This gear drives a gripper's pinion through a torsion shaft that stands inside it. Datum: underside of the lower bearing, heights along the axis in mm.

It runs in two 687 bearings (7 x 14 x 5), at 0 to 5 and 26.3 to 31.3. A 20-tooth gear, module 0.5, profile shift +0.3, with teeth from 15.5 to 20.9, drives it at 13.5 centre distance; we need 1.7 to 1. The chamber round the teeth is 18.6 across.

The torsion shaft has a 2.82 mm square, with corners on 3.52, from -5.2 to -0.2, where it takes the torque. It narrows to 2.4 above. Its upper journal, 4.96 across with a flat 1.80 from the axis, ends at 35.1 under the pinion. It must turn freely there, yet stop after 8 degrees each way.

A motor lies below -6.2, and a fixed 8 mm hole surrounds the top from 32.7. A worm crosses at right angles, its axis at 11.3 and 7.5 mm from this one. Its shank is 6.5 across there; from 5.8 mm along, it widens at 45 degrees to a 12 mm thread.

Torque 0.77 N m, 1.36 at the stop, at 64 rpm. 3,000 a year.

The torque enters at the teeth and leaves at the bottom, so the part is a long quill, 40.3 mm, with the gear on its outside. The ratio gives 34 teeth. A shift of -0.3 answers the mate's +0.3 and keeps the centre distance, and the 17.7 mm tips clear the chamber by 0.45 mm and the worm's thread by 0.3. Below the teeth the quill is 7.8 mm across, which clears the worm's shank by 0.35 mm.

A 4 mm bore lets the shaft twist freely. At the bottom a broached square, 5 mm long, takes its press fit. At the top a 5 mm bore guides the journal, and a flat 2.02 mm from the axis meets the journal's flat after 8 degrees. Even at 1.36 N m the 7 mm tube with its 4 mm bore sees only about 23 MPa.

It is 16MnCr5, turned from bar, broached from both ends and hobbed. The teeth are case-hardened, and the bearing journals ground to a light press fit. The teeth are 5 mm wide and thinned by 0.03 mm, all the backlash in this mesh. The ends are 6.9 mm, so the bearings slide over them.

CAD program (build123d, mm):

```python
"""Output gear. The pinion shaft is pressed into its square, and turns in its flatted bore as far as the waist twists.

Z = 0 is the quill's lower end, 5.2 mm below the brief's datum."""

import math
from build123d import *

LEAD_IN = 0.3  # chamfer at the mouth of every seat
PLAY = 0.02  # of flats and pilots
MODULE, PRESSURE_ANGLE, BACKLASH = 0.5, 20, 0.04
OUTPUT_BACKLASH = 0.03
SPUR_SHIFT = 0.3  # added on the 20-tooth gear, taken off this one
OUTPUT_TEETH = 34
LEAD = math.pi * MODULE
SMALL_BEARING, THRUST_BEARING, QUILL_BEARING = (4, 9, 4), (5, 14, 5), (7, 14, 5)  # 684, 605 and 687: bore, outside, width
TIGHT = 0.006  # a journal in its inner ring, m5; the outer rings slide into H7 seats
SMALL_JOURNAL, THRUST_JOURNAL, QUILL_JOURNAL = (size[0] + TIGHT for size in (SMALL_BEARING, THRUST_BEARING, QUILL_BEARING))
HUB_D, HUB_BORE, HUB_FLAT = 8.5, 5, 2  # the hub above the teeth, the upper bore, and its flat from the axis, before PLAY
SHAFT_Z = 45  # lower end of the 20-tooth gear's shaft; like CHAMBER_Z and QUILL_Z, from the housing's underside
JOURNAL_L = SMALL_BEARING[2]
CHAMBER_Z = SHAFT_Z + JOURNAL_L  # the gear chamber's floor
QUILL_Z, QUILL_L = 38.5, 40.3
QUILL_SEAT_DEPTH = QUILL_BEARING[2] + 0.3  # of the lower seat: the worm passes over this bearing on its way in
QUILL_BEARINGS = (CHAMBER_Z - QUILL_SEAT_DEPTH - QUILL_Z, 31.5)
QUILL_END, QUILL_D, QUILL_BORE, QUILL_FLAT_L = 6.9, 7.8, 4, 7.2
OUTPUT_FROM, OUTPUT_TO = 21, 26
SQUARE = 2.8
SQUARE_D = 3.5
SQUARE_L = 5


def turned(points):
    """A solid of revolution about Z from (diameter, z) corners."""
    with BuildPart() as solid:
        with BuildSketch(Plane.XZ):
            Polygon(*[(d / 2, z) for d, z in points], align=None)
        revolve(axis=Axis.Z)
    return solid.part


def point_of(d):
    """Length of a carbide drill's point."""
    return d / 2 * math.tan(math.radians(20))


def drilled(d, depth):
    return turned([(0, 0), (d, 0), (d, -depth), (0, -depth - point_of(d))])


def countersunk(d, sink, depth, mouth=None):
    """A 90 degree countersink; near an edge its cone ends in a narrower, straight mouth."""
    rim = [(mouth, 0), (mouth, (mouth - sink) / 2)] if mouth else [(sink, 0)]
    return turned([(0, 0), *rim, (d, (d - sink) / 2), (d, -depth), (0, -depth)])


def tip_d(teeth, shift=0):
    return MODULE * (teeth + 2 + 2 * shift)


def gear_outline(teeth, shift=0, backlash=BACKLASH):
    """Involute teeth, the first on +X."""
    alpha, pitch_r = math.radians(PRESSURE_ANGLE), MODULE * teeth / 2
    base, tip = pitch_r * math.cos(alpha), tip_d(teeth, shift) / 2
    root = tip - 2.25 * MODULE
    start = max(base, root)
    thick = LEAD / 2 + 2 * shift * MODULE * math.tan(alpha) - backlash

    def flank(r, side, tooth=0):
        roll = math.acos(min(base / r, 1))
        half = thick / (2 * pitch_r) + math.tan(alpha) - alpha - math.tan(roll) + roll
        angle = 2 * math.pi * tooth / teeth + side * half
        return r * math.cos(angle), r * math.sin(angle)

    with BuildLine() as tooth:
        for side in (-1, 1):
            ThreePointArc(*[flank(r, side) for r in (start, (start + tip) / 2, tip)])
            if root < start:
                Line(flank(root, side), flank(start, side))
        RadiusArc(flank(tip, -1), flank(tip, 1), -tip)
        RadiusArc(flank(root, 1), flank(root, -1, 1), -root)
    with BuildSketch() as outline:
        make_face([edge.rotate(Axis.Z, 360 * k / teeth) for k in range(teeth) for edge in tooth.edges()])
    return outline.sketch


def shaft(profile):
    return turned([(0, profile[0][1]), *profile, (0, profile[-1][1])])


def flatted_bore(d, flat):
    with BuildSketch() as bore:
        Circle(d / 2)
        with Locations((flat + PLAY, 0)):
            Rectangle(d, d, align=(Align.MIN, Align.CENTER), mode=Mode.SUBTRACT)
    return bore.sketch


def tooth_gaps(teeth, shift=0, backlash=BACKLASH):
    with BuildSketch() as gaps:
        Circle(tip_d(teeth, shift) / 2 + MODULE)
        add(gear_outline(teeth, shift, backlash), mode=Mode.SUBTRACT)
    return gaps.sketch


def output_gear_profile():
    tip, journal, (lower, upper), wide = tip_d(OUTPUT_TEETH, -SPUR_SHIFT), QUILL_JOURNAL, QUILL_BEARINGS, QUILL_BEARING[2]
    return [(QUILL_END - 2 * LEAD_IN, 0), (QUILL_END, LEAD_IN), (QUILL_END, lower - LEAD_IN), (journal, lower), (journal, lower + wide), (QUILL_D, lower + wide), (QUILL_D, OUTPUT_FROM),
            (tip, OUTPUT_FROM), (tip, OUTPUT_TO), (HUB_D, OUTPUT_TO), (HUB_D, upper), (journal, upper), (journal, upper + wide), (QUILL_END, upper + wide + LEAD_IN),
            (QUILL_END, QUILL_L - LEAD_IN), (QUILL_END - 2 * LEAD_IN, QUILL_L)]


def square_seat():
    with BuildSketch() as square:
        Circle(SQUARE_D / 2)
        Rectangle(SQUARE, SQUARE, mode=Mode.INTERSECT)
    return square.sketch


with BuildPart() as gear:
    add(shaft(output_gear_profile()))
    extrude(Pos(0, 0, OUTPUT_FROM) * tooth_gaps(OUTPUT_TEETH, -SPUR_SHIFT, OUTPUT_BACKLASH), OUTPUT_TO - OUTPUT_FROM, mode=Mode.SUBTRACT)
    with Locations((0, 0, QUILL_L)):
        add(drilled(QUILL_BORE, QUILL_L - SQUARE_L), mode=Mode.SUBTRACT)
        add(countersunk(QUILL_BORE, HUB_BORE + 2 * LEAD_IN, QUILL_FLAT_L), mode=Mode.SUBTRACT)
    extrude(Pos(0, 0, QUILL_L) * flatted_bore(HUB_BORE, HUB_FLAT), -QUILL_FLAT_L, mode=Mode.SUBTRACT)
    extrude(square_seat(), SQUARE_L, mode=Mode.SUBTRACT)

result = gear.part
```
